A floor robot's plastic flank must be kept from bulging at its front seam, and this piece ties it to the steel side wall. Measure outward from the wall's outer face, and upward along the seam, which runs from 0 to 727 mm. The flank's inner face lies 82 mm out at height 16, 75 mm at 287 and 58 mm at 704. Three hooks on it, at heights 56, 287 and 518, have square-edged fingers 10 mm thick that lie 12 to 22 mm inside the flank; they slide in from behind and creep 8 mm up or down with temperature. The wall, 3 mm thick, has slots of 20.3 × 3.3 mm at heights 66 and 332; in line with them it is open from 362 to 679. Allow for a 200 N pull on one hook, and for splashes. 600 are needed a year.

The flank moves and the wall doesn't, so the rib holds it outward and inward but leaves it free in height. It is a flat blade of 3.04 mm S235, laser cut, welded to the wall and powder coated with it. Two tabs, 20 mm long and 2.5 mm high, drop into the wall's slots and place it without a jig.

The outer edge follows the flank through three points and stays 2.5 to 3.5 mm short of it, which leaves room for the moulding's scatter. Each hook gets a window 12 mm wide, 1 mm more than the finger on either side, and 31 mm high: the finger's 10, and each way 8 for its creep, 2 for the corner radius and 0.5 to spare.

That leaves a web at least 7.5 mm wide outside the middle of each window. With 200 N in the middle of its 31 mm span it sees about 54 MPa, so thin sheet is enough. Over the wall's opening the rib has no weld and spans 316 mm; there 200 N on the top hook bends the 44 mm of sheet between its window and the wall to about 16 MPa. The windows have 2 mm corner radii, and these cost travel: in a window only 26 mm high, a finger that is pulled against the web would meet them after 6 mm, 2 mm short of its 8. The 31 mm give it 8.5 mm each way.

CAD program (build123d, mm):

```python
"""Flank rib. x runs outward from the robot's middle, so the wall's outer face is at x = 208.04; y runs up along the seam from its foot.
The constants in z are heights above the floor, which up() turns into heights along the seam."""

import math
from build123d import *

CUT = Mode.SUBTRACT


def sin(angle):
    return math.sin(math.radians(angle))


def cos(angle):
    return math.cos(math.radians(angle))


def tan(angle):
    return math.tan(math.radians(angle))


SHEET = 3.04
TAB_L = 20
TAB_H = 2.5
BODY_ROWS = [(100, -452, 305), (560, -410, 292), (1020, -358, 270)]
FLANK_R = 4000
WAIST_Y = 20
BODY_WALL = 4
SHELL_Z0 = 234
SHELL_Z1 = 958
SEAM_Y0 = -245
SEAM_Y1 = -180
FLANK_RIB_BACK, FLANK_RIB_Z, FLANK_RIB_GAP, FLANK_TAB_Z = 16, (250, 935), 2.5, (300, 565)
HOOK_Z = (290, 520, 750)
HOOK_GAP = 12
HOOK_H = 22
HOOK_THICK = 10
HOOK_PLAY = 8
WINDOW_R = 2
WINDOW_HALF = HOOK_THICK / 2 + HOOK_PLAY + WINDOW_R + 0.5  # keeps the square-edged fingers off the corner radii
WALL_X = 205
WALL_OUT = WALL_X + SHEET


def row(z):
    """Nose and half width of the body at a height."""
    weights = [math.prod((z - b[0]) / (a[0] - b[0]) for b in BODY_ROWS if b is not a) for a in BODY_ROWS]
    return [sum(w * r[k] for w, r in zip(weights, BODY_ROWS)) for k in (1, 2)]


def seam_y(z):
    return SEAM_Y0 + (z - SHELL_Z0) * (SEAM_Y1 - SEAM_Y0) / (SHELL_Z1 - SHELL_Z0)


def flank(y, z):
    """A point on the inside of the rear body's right flank."""
    return Vector(row(z)[1] - FLANK_R + math.sqrt((FLANK_R - BODY_WALL) ** 2 - (y - WAIST_Y) ** 2), y, z)


SEAM_LEAN = math.degrees(math.atan2(SEAM_Y1 - SEAM_Y0, SHELL_Z1 - SHELL_Z0))


def outline(points, plane=Plane.XY):
    """A face through corners (u, v) or (u, v, radius)."""
    corners, ends, edges = [Vector(p[0], p[1]) for p in points], [], []
    for k, p in enumerate(points):
        c = corners[k]
        a, b = (corners[k - 1] - c).normalized(), (corners[(k + 1) % len(points)] - c).normalized()
        if len(p) > 2 and p[2]:
            half = a.get_angle(b) / 2
            ends.append((c + a * (p[2] / tan(half)), c + b * (p[2] / tan(half))))
            edges.append(Edge.make_three_point_arc(ends[-1][0], c + (a + b).normalized() * (p[2] / sin(half) - p[2]), ends[-1][1]))
        else:
            ends.append((c, c))
    edges += [Edge.make_line(ends[k - 1][1], ends[k][0]) for k in range(len(ends)) if (ends[k - 1][1] - ends[k][0]).length > 1e-6]
    return plane.location * Face(Wire(edges))


def oblong(u0, u1, v0, v1, radius=0):
    return [(u0, v0, radius), (u1, v0, radius), (u1, v1, radius), (u0, v1, radius)]


def plate(points, plane, start, end, mode=Mode.ADD):
    """An outline on a plane, extruded between two distances from it."""
    extrude(outline(points, plane.offset(start)), amount=end - start, dir=plane.z_dir, mode=mode)


def block(x0, x1, y0, y1, z0, z1, radius=0, mode=Mode.ADD):
    plate(oblong(x0, x1, y0, y1, radius), Plane.XY, z0, z1, mode)


def up(z):
    return (z - SHELL_Z0) / cos(SEAM_LEAN)

def skin(z):
    return flank(seam_y(z) + FLANK_RIB_BACK, z).X

low, high = FLANK_RIB_Z
with BuildPart() as rib:
    plate([(WALL_OUT, up(low)), *((skin(z) - FLANK_RIB_GAP, up(z), 6 * (z != HOOK_Z[1])) for z in (low, HOOK_Z[1], high)), (WALL_OUT, up(high))], Plane.XY, -SHEET / 2, SHEET / 2)
    for z in FLANK_TAB_Z:
        block(WALL_OUT - TAB_H, WALL_OUT, up(z) - TAB_L / 2, up(z) + TAB_L / 2, -SHEET / 2, SHEET / 2)
    for z in HOOK_Z:
        block(skin(z) - HOOK_H - 1, skin(z) - HOOK_GAP + 1, up(z) - WINDOW_HALF, up(z) + WINDOW_HALF, -SHEET, SHEET, WINDOW_R, CUT)

result = rib.part
```
